The crossbar of a pool robot's lifting handle is also its float: it must bring the handle up in the water, where a hand or hook finds it.
- Two arms hold it. Their end faces are 218 mm apart, and a 2 mm plate is cemented to each end of the bar to shut it.
- The arms' sockets fit an oval of 43 x 28 mm, with the 28 mm along the pull, and reach 23 mm in from each end face.
- On the oval's centre, a 4.2 x 22 mm thread-forming screw enters each end through 5 mm of arm and plate.
- Pull: 250 N, at worst by one finger in the middle.
- Net lift in water: at least 1 N.
- Chlorinated water and sun; 30,000 a year.

The section is the same from end to end, so I extrude it in ABS and saw it to 214 mm, which leaves room for the two end plates. ABS also cements well to plates of its own kind, and the air chambers depend on that joint. Plain ABS turns brittle in the sun, so bar and plates must be of a UV-stabilised grade, in dark grey.

The wall is 2.5 mm. A 2 mm web stands across the short axis, in line with the pull, and carries an 8.3 mm screw port with a 3.4 mm hole. The port runs the whole length at no extra cost and gives each screw 17 mm of thread.

With 250 N in the middle, 250 x 214 / 4 = 13,400 N mm over about 1,800 mm³ makes 7 MPa, low for ABS. The bar displaces some 200 cm³ and weighs about 75 g, so it lifts with 1.2 N. The web splits the air into two chambers, and one leaking end joint need not flood both.

CAD program (build123d, mm):

```python
"""Float."""

from functools import cache
from build123d import *

THIN = 2.5
CUT = Mode.SUBTRACT
SCREW = {2.9: (2.3, 3.3, 6.4), 3.5: (2.8, 3.9, 8), 4.2: (3.4, 4.6, 9.5), 4.8: (3.8, 5.2, 11)}
FLOAT = (43, 28)
FLOAT_X = 109
FLOAT_END = 2


@cache
def float_section():
    """A hollow oval."""
    pilot, _, boss = SCREW[4.2]  # a web with a screw port
    with BuildSketch() as section:
        Ellipse(FLOAT[0] / 2, FLOAT[1] / 2)
        Ellipse(FLOAT[0] / 2 - THIN, FLOAT[1] / 2 - THIN, mode=CUT)
        Rectangle(2, FLOAT[1] - THIN)
        Circle(boss / 2 - 0.6)
        Circle(pilot / 2, mode=CUT)
    return section.sketch


with BuildPart() as bar:
    extrude(float_section(), amount=FLOAT_X - FLOAT_END, both=True)

result = bar.part
```
